Design the cover for a service opening in the flat rear wall of a robot's pedestal. Fitters take it off to get a wrench to the bolts inside, and otherwise it stays shut and keeps out hands, chips and splashes. The opening is 250 mm wide and 410 mm high, with corners of 30 mm radius. Measured from its centre, the wall has M6 threaded holes at 138 mm to each side, at heights of −200, 0 and 200 mm. The cover carries nothing but an occasional knock. One is needed per robot, 60 a year.

A flat plate over the opening is all this needs. I make it 300 × 460 mm, so that it laps the wall by 25 mm all round, which covers the threaded holes and leaves their centres 12 mm from its long edges.

It is laser-cut from 3 mm mild steel S235. No side flanges are needed: the screws hold it flat at three heights on each long edge, never more than 200 mm apart. The six holes are 6.6 mm, which gives each M6 screw 0.3 mm of play all round, so the door drops on without fitting. The corners are rounded to 12 mm and the rim is broken by 0.5 mm on both faces, because this is a piece that people take off and carry by its rim. A break on the outer face alone would leave the edge on the wall side sharp from the laser, just where the fingers close round it.

The model, in build123d:

```python
"""Pedestal door. Gives a wrench its way to the column's bolts and the floor anchors"""

import math
from build123d import *

CLEAR = {3: 3.4, 4: 4.5, 5: 5.5, 6: 6.6, 8: 9, 10: 11, 12: 13.5, 16: 17.5, 20: 22}
EDGE_BREAK = 0.5                # chamfer round the rim, on both faces: fingers close round it
DOOR_W = 300
DOOR_H = 460
DOOR_T = 3
DOOR_SCREWS = [(x, y) for x in (-138, 138) for y in (-200, 0, 200)]
FACING = {"+X": Rot(0, 90, 0), "-X": Rot(0, -90, 0), "+Y": Rot(-90, 0, 0), "-Y": Rot(90, 0, 0), "+Z": Rot(0, 0, 0), "-Z": Rot(180, 0, 0)}


def on(side, level, spots=((0, 0),)):
    """Places on the face that looks toward side; a spot gives the other two coordinates in x, y, z order."""
    k = "XYZ".index(side[1])
    return [Pos(*spot[:k], level, *spot[k:]) * FACING[side] for spot in spots]


def point(place, x=0, y=0, z=0):
    return (place * Pos(x, y, z)).position


def way(place, x=0, y=0, z=0):
    return point(place, x, y, z) - point(place)


def up(z):
    return Pos(0, 0, z)


def sketch(points):
    """A face through corners (x, y), or (x, y, r): rounded with r, or chamfered by -r."""
    edges, ends = [], []
    for k, (x, y, *size) in enumerate(points):
        here, r = Vector(x, y), size[0] if size else 0
        a, b = ((Vector(*points[j][:2]) - here).normalized() for j in (k - 1, (k + 1) % len(points)))
        half = math.radians(a.get_angle(b)) / 2
        back = r / math.tan(half) if r > 0 else -r
        ends.append((here + a * back, here + b * back))
        if r > 0:
            edges.append(Edge.make_three_point_arc(ends[-1][0], here + (a + b).normalized() * (r / math.sin(half) - r), ends[-1][1]))
        elif r:
            edges.append(Edge.make_line(*ends[-1]))
    edges += [Edge.make_line(ends[k - 1][1], ends[k][0]) for k in range(len(ends)) if (ends[k - 1][1] - ends[k][0]).length > 1e-6]
    face = Face(Wire(edges))
    return face if face.normal_at().Z > 0 else -face


def rectangle(x0, x1, y0, y1, r=0):
    return [(x0, y0, r), (x1, y0, r), (x1, y1, r), (x0, y1, r)]


def prism(points, z0, z1, at=Location(), mode=Mode.ADD, taper=0):
    """An outline extruded from z0 to z1."""
    extrude(at * up(z0) * sketch(points), abs(z1 - z0), dir=way(at, z=math.copysign(1, z1 - z0)), taper=taper, mode=mode)


def turned(*points, at=(Location(),), mode=Mode.ADD):
    """A half section of corners (diameter, z) or (diameter, z, chamfer), revolved about z at each place."""
    body = Solid.revolve(Rot(90, 0, 0) * sketch([(d / 2, z, *(-c for c in edge)) for d, z, *edge in points]), 360, Axis.Z)
    with Locations(*at):
        add(body, mode=mode)


def bored(places, *steps, lead=0.0):
    """A hole of flat-bottomed steps (diameter, depth) into each place, with a lead-in at its mouth."""
    points, depth = [(0, 0)], 0
    for d, deeper in steps:
        points += [(d + 2 * lead, 0), (d, -lead)] if lead and not depth else [(d, -depth)]
        points.append((d, -deeper))
        depth = deeper
    turned(*points, (0, -depth), at=places, mode=Mode.SUBTRACT)


def break_edges(edges):
    chamfer(edges, EDGE_BREAK)


def border(part, end=-1):
    """The outer edges of a plate's top face; with end 0, of its underside."""
    return part.faces().sort_by(Axis.Z)[end].outer_wire().edges()


def door_outline(inset, r):
    return rectangle(inset - DOOR_W / 2, DOOR_W / 2 - inset, inset - DOOR_H / 2, DOOR_H / 2 - inset, r)


with BuildPart() as p:
    prism(door_outline(0, 12), 0, DOOR_T)
    break_edges(border(p) + border(p, 0))
    bored(on("+Z", DOOR_T, DOOR_SCREWS), (CLEAR[6], DOOR_T))

result = p.part
```
